- Carries a 3 inch abrasive sleeve, 76.2 mm inside and 230 long, on a sanding spindle. The sleeve slides on by hand, then must be gripped.
- Spindle 19.05 mm. The drum stands on a collar; a nut 16 high squeezes it from above. The nut's thread runs from 226 to 254 above the collar.
- A steel plate lies on each end: 65 across, 3 thick, with two 4 mm holes opposite each other at 22 radius. The plates must stay on when the drum is off the machine.
- 1,720 rpm; drag of 60 N at the sleeve, or 2.3 N m.
- Wood dust, room temperature.
- Yearly quantity 1,500.

Squeezed endwise, rubber swells sideways, which is the grip that's wanted. Natural rubber springs back, so the sleeve comes off again.

The body is 76.2 mm across and 232 long, 1 mm past the sleeve at each end. With both plates it is 238 high, so the nut's full 16 mm of thread is engaged at first touch and 12 mm is left for squeezing. The bore is 19.2, an easy slide on the spindle.

Solid, the wall would be 28.5 mm thick: heavy, slow to cure and stiff to squeeze. Six 14 mm cores from each end leave about 7 mm of rubber inside and outside them, and a 6 mm web in the middle. They taper by half a degree a side, so that the pins draw out. The mould parts square to the axis, with one end's cores in each half.

Two 4 mm pips on each end, with coned heads 5.4 across, snap through the plates' holes and hold them.

CAD program (FreeCAD, mm):

```python
"""Drum 76, about its middle: the collar that it stands on is at z = -119, under the lower plate."""

from math import cos, radians, sin, tan
import FreeCAD as App
import Part
from FreeCAD import Vector

SIDES = (1, -1)
DRUM_L, DRUM_BORE, DRUM_PLATE_T, PIP_D = 238, 19.2, 3, 4
DRUM_PIPS = {101.6: 22, 76.2: 22, 50.8: 17}  # drums with end plates: radius of the two pips
DRUM_CORES = {101.6: (30, 22), 76.2: (24, 14)}  # radius and size of six cored holes


def polar(radius, angle):
    return radius * cos(radians(angle)), radius * sin(radians(angle))


def bosses(diameter, places, way, length, draft=0):
    """Round bosses that start at each place and run the given way."""
    if draft:
        top = diameter / 2 - length * tan(radians(draft))
        return [Part.makeCone(diameter / 2, top, length, place, way) for place in places]
    return [Part.makeCylinder(diameter / 2, length, place, way) for place in places]


def on(z, points):
    return [Vector(x, y, z) for x, y in points]


diameter = 76.2

half, edge = DRUM_L / 2 - DRUM_PLATE_T, 1
rubber = Part.makeCylinder(diameter / 2, 2 * half, Vector(0, 0, -half))
rubber = rubber.makeFillet(edge, [e for e in rubber.Edges if isinstance(e.Curve, Part.Circle)])

holes = [Part.makeCylinder(DRUM_BORE / 2, 2 * half + 2, Vector(0, 0, -half - 1))]
pegs = []
radius, size = DRUM_CORES[diameter]
for side in SIDES:
    cores = [polar(radius, 30 + 60 * k) for k in range(6)]
    holes += bosses(size, on(side * half, cores), Vector(0, 0, -side), half - 3, 0.5)
    pips = [(x * DRUM_PIPS[diameter], 0) for x in SIDES]
    pegs += bosses(PIP_D, on(side * half, pips), Vector(0, 0, side), DRUM_PLATE_T)
    pegs += bosses(PIP_D + 1.4, on(side * DRUM_L / 2, pips), Vector(0, 0, side), 1, draft=35)

result = rubber.cut(holes).multiFuse(pegs).removeSplitter()
Part.show(result)
```
